A rental firm will mark each of its feeder units with an asset number, and needs a light surface to write or print on. We ship 1,000 units a year with the surface blank.

It goes on the flat, hard-anodised top of the housing. Measured from the unit's front face, that area runs from 38.9 to 76.2 mm and is 45.2 mm wide. Two #6 bolts pass through it 46.8 mm from the front, 18.65 mm either side of the middle. Their heads and the tool need free space up to about 51 mm. The units are wiped down between hires and see oil mist, grease and 0 to 60 °C. Nothing may stand more than 0.5 mm above the housing.

White polyester film with adhesive on the back suits this: it takes print, and wiping or oil mist doesn't soften it as it would paper. At 0.1 mm thick it leaves no step for a cloth to catch.

I make it 32 × 20 mm. Centred 63.4 mm behind the front, it runs from 53.4 to 73.4, clear of the bolt heads and short of the rear edge. More than 6 mm stays free at each side, so a slightly crooked label never overhangs. The corners have a 1.6 mm radius, because square corners are the first to lift.

The outline is a plain rounded rectangle, which a cheap steel-rule die cuts cleanly.

CAD program (CadQuery, mm):

```python
"""Label. Origin: the middle of the glued face, 63.4 mm behind the unit's front face."""

import cadquery as cq

LABEL_W = 32
LABEL_L = 20
LABEL_R = 1.6
LABEL_T = 0.1

result = (
    cq.Workplane("XY")
    .rect(LABEL_W, LABEL_L)
    .extrude(LABEL_T)
    .edges("|Z")
    .fillet(LABEL_R)
)
```
